This piece is both the fixed 46-tooth ring of a planetary gearbox and the case around it. Zero is the end of the rear plate's spigot, on which it seats; forward is positive.

Rear: the spigot is 32.99 mm across and 1.4 mm high, and its end has a recess with a loose 23.2 mm washer that you must keep in. Front: a housing seats at 14.4 mm, with a 22.49 mm spigot reaching back to 10.4 mm. Three planets (17 teeth, module 0.45, 20°, shift 0.15) run from −0.1 to 5.9 mm, 6.525 mm off the axis. Their carrier, 19.6 mm across, turns from 6.1 to 10.1 mm.

Four M3 screws on a 28 mm circle clamp everything. Stay within 19 mm of the axis. Reaction torque peaks at 3.2 N m. Greased inside, dusty outside, 50,000 a year.

Internal teeth are quickest to broach if the tool can run straight through. The front bore is therefore 22.5 mm, wider than the 21.95 mm tooth roots, and doubles as the housing's register. The teeth are 6.2 mm long and cover all but 0.1 mm of the planets. Their 20.2 mm tips clear the carrier by 0.3 mm all round.

The blank is turned from 42CrMo4 tube already at 30 HRC: hard enough for these teeth, soft enough to broach, and with no later hardening to distort them.

The rear register is 33 mm across and 1.3 mm deep, 0.1 mm less than the spigot, so the ring seats on the spigot's end and covers the washer's edge. At 36 mm outside, the 3.2 mm screw holes have 2.4 mm of wall outward and 1.15 mm inward to the front register. Clamping friction holds the ring against turning. The outside is nickel-plated against rust.

CAD program (build123d, mm):

```python
"""Ring gear. z = 0 is its rear end, 1.3 mm behind the end of the rear plate's spigot; forward is +z."""

import math
from build123d import *

LEAD_IN = 0.3  # chamfer at seats and registers
MODULE, PRESSURE_ANGLE, THINNING, RING_THINNING = 0.45, 20, 0.04, 0.01  # RING_THINNING widens the ring's tooth gaps, in mm on the pitch circle
RING_Z = 46
PLANET_SHIFT = 0.15
RING_TIP = 20.2
RING_ROOT = 21.95
RING_TEETH_TO = 7.5
GEARBOX_D = 36
RING_L = 15.7
RING_GAP = 0.1
BOLT_CIRCLE = 28
BREAK = 0.2
REAR_SPIGOT_D = 33
REAR_SPIGOT_H = 1.4
FRONT_SPIGOT_D = 22.5
RING_HOLE = 3.2
UP = (Align.CENTER, Align.CENTER, Align.MIN)


def polar(radius, degrees):
    return radius * math.cos(math.radians(degrees)), radius * math.sin(math.radians(degrees))


CASE_BOLTS = [polar(BOLT_CIRCLE / 2, 90 * i) for i in range(4)]


def turned(*profile):
    """A solid of revolution about z, from the (diameter, z) corners of its section."""
    with BuildPart() as solid:
        with BuildSketch(Plane.XZ):
            with BuildLine():
                Polyline([(d / 2, z) for d, z in profile], close=True)
            make_face()
        revolve(axis=Axis.Z)
    return solid.part


def socket(d, floor, mouth):
    """The room of a bore from its floor to its chamfered mouth."""
    lead = math.copysign(LEAD_IN, mouth - floor)
    return turned((0, floor), (d, floor), (d, mouth - lead), (d + 2 * LEAD_IN, mouth), (0, mouth))


def gear_outline(teeth, tip_d, root_d=None, shift=0, thinning=THINNING):
    """Involute teeth, the first on +x. With root_d they are the gaps of a ring, rounded at both ends."""
    pressure = math.radians(PRESSURE_ANGLE)
    base = MODULE * teeth / 2 * math.cos(pressure)
    root = root_d / 2 if root_d else MODULE * (teeth / 2 - 1.25 + shift)
    start = max(base, root)

    def flank(radius):
        roll = math.acos(min(1, base / radius))
        half = (math.pi / 2 + 2 * shift * math.tan(pressure) - thinning / MODULE) / teeth
        return polar(radius, math.degrees(half + math.tan(pressure) - pressure - math.tan(roll) + roll))

    with BuildSketch() as tooth:
        with BuildLine():
            side = [flank(start + (tip_d / 2 - start) * (i / 5) ** 1.5) for i in range(6)]
            Spline(side)
            Line((0, 0), side[0])
            mirror(about=Plane.XZ)
            ThreePointArc(side[-1], (tip_d / 2, 0), (side[-1][0], -side[-1][1]))
        make_face()
    with BuildSketch() as gear:
        Circle(root)
        with PolarLocations(0, teeth):
            add(tooth.sketch)
        ends = (root, tip_d / 2) if root_d else (root,)
        fillet([v for v in gear.vertices() for end in ends if abs(math.hypot(v.X, v.Y) - end) < 0.001], 0.25 * MODULE)
    return gear.sketch


def ring_teeth():
    # the outline of the ring's opening
    return gear_outline(RING_Z, RING_ROOT, RING_TIP, PLANET_SHIFT, -RING_THINNING)


with BuildPart() as ring:
    Cylinder(GEARBOX_D / 2, RING_L, align=UP)
    chamfer(ring.edges().filter_by(GeomType.CIRCLE), BREAK)
    add(socket(REAR_SPIGOT_D, REAR_SPIGOT_H - RING_GAP, 0), mode=Mode.SUBTRACT)  # registers
    add(socket(FRONT_SPIGOT_D, RING_TEETH_TO, RING_L), mode=Mode.SUBTRACT)
    extrude(ring_teeth(), amount=RING_L, mode=Mode.SUBTRACT)
    with Locations(CASE_BOLTS):
        Hole(RING_HOLE / 2)

result = ring.part
```
